Each wheel of a band saw has a hinged cover of 1.5 mm steel. This part shuts the cover's end toward the cut. Places are (u, v): u up from the cover's lower edge, v out from the housing's front face, in mm.
- The cover's inside runs through (3, 9), (132, 30.5), (462, 30.5) and (573, 6.6). Its hinge is at (583, 6), and it swings outward.
- The housing's end wall stops at v = -26, from u = 107 to 322 at one wheel and from 77 to 437 at the other. The gap above it has to be covered.
- The band's upper run passes at u = 453, with its edge at v = -43.
- A band guard's corner stands at (42, -16).
- A channel with its face at v = 0 begins at u = 502.
- Nothing may touch band or guard; coolant must be kept in.
- The same part for both covers: 400 a year.

The upper edge has to follow the cover; the lower edge is where the choices lie. A straight edge at the housing's face would leave a slot 26 mm high above the end wall, open toward the cut.

So the plate dips to v = -22 between u = 77 and 482. This leaves 4 mm above the walls of both housings over their whole length, and 21 mm above the band. The longer wall sets the lower corner: if the dip ended at u = 102, enough for the shorter wall, the gap would grow to 14 mm at u = 77 and let coolant out. The longer dip brings the edge no nearer to the guard. Toward the bottom the edge rises in two slopes and passes the guard's corner with about 12 mm. At the top it is back at the face by u = 492, 10 mm short of the channel, and then runs along the channel's face. As the cover opens, the dipped part swings outward and away from the channel.

It is laser cut from 1.5 mm DC01, the same sheet as the cover, so the two weld evenly and are powder coated together. The plate is flat and has no bends or holes, so it fits either cover as it is.

The part in OpenSCAD (millimetres):

```openscad
// Cover inner side. It stands in the YZ plane: y, also called s, is the brief's u - 32; z, also called n, is its v + 60.

$fn = 96;

SHEET = 1.5;  // as the covers
BOW_S = [-32, 625];
FACE_N = 60;
CHANNEL_S = 470;
HINGE_S = 551;
HINGE_N = 66;
CREASE_S = [100, 430];
CREASE_N = 92;
COVER_LIP_N = 70;

COVER_SLOPE = atan2(CREASE_N - HINGE_N, HINGE_S - CREASE_S[1]);

// n of the underside of a cover's lowest facet.
function under_cover(s) =
    let (slope = (CREASE_N - COVER_LIP_N) / (CREASE_S[0] - BOW_S[0]))
    COVER_LIP_N + (s - BOW_S[0]) * slope - SHEET * norm([1, slope]);

// Extrudes an outline of (y, z) points along X.
module prism_x(points, length) {
    rotate([90, 0, 90])
        linear_extrude(height = length)
            polygon(points);
}

lower_edge = [
    [BOW_S[0] + 3, FACE_N],
    [30, FACE_N - 6],
    [45, 38],  // lower end of the longer end wall
    [CHANNEL_S - 20, 38],
    [CHANNEL_S - 10, FACE_N]
];

top = HINGE_S - 10;
start = lower_edge[0][0];

prism_x(concat(lower_edge, [
    [top, FACE_N],
    [top, HINGE_N + 10 * tan(COVER_SLOPE) - SHEET / cos(COVER_SLOPE)],
    [CREASE_S[1] - 0.3, CREASE_N - SHEET],
    [CREASE_S[0] + 0.3, CREASE_N - SHEET],
    [start, under_cover(start)]
]), SHEET);
```
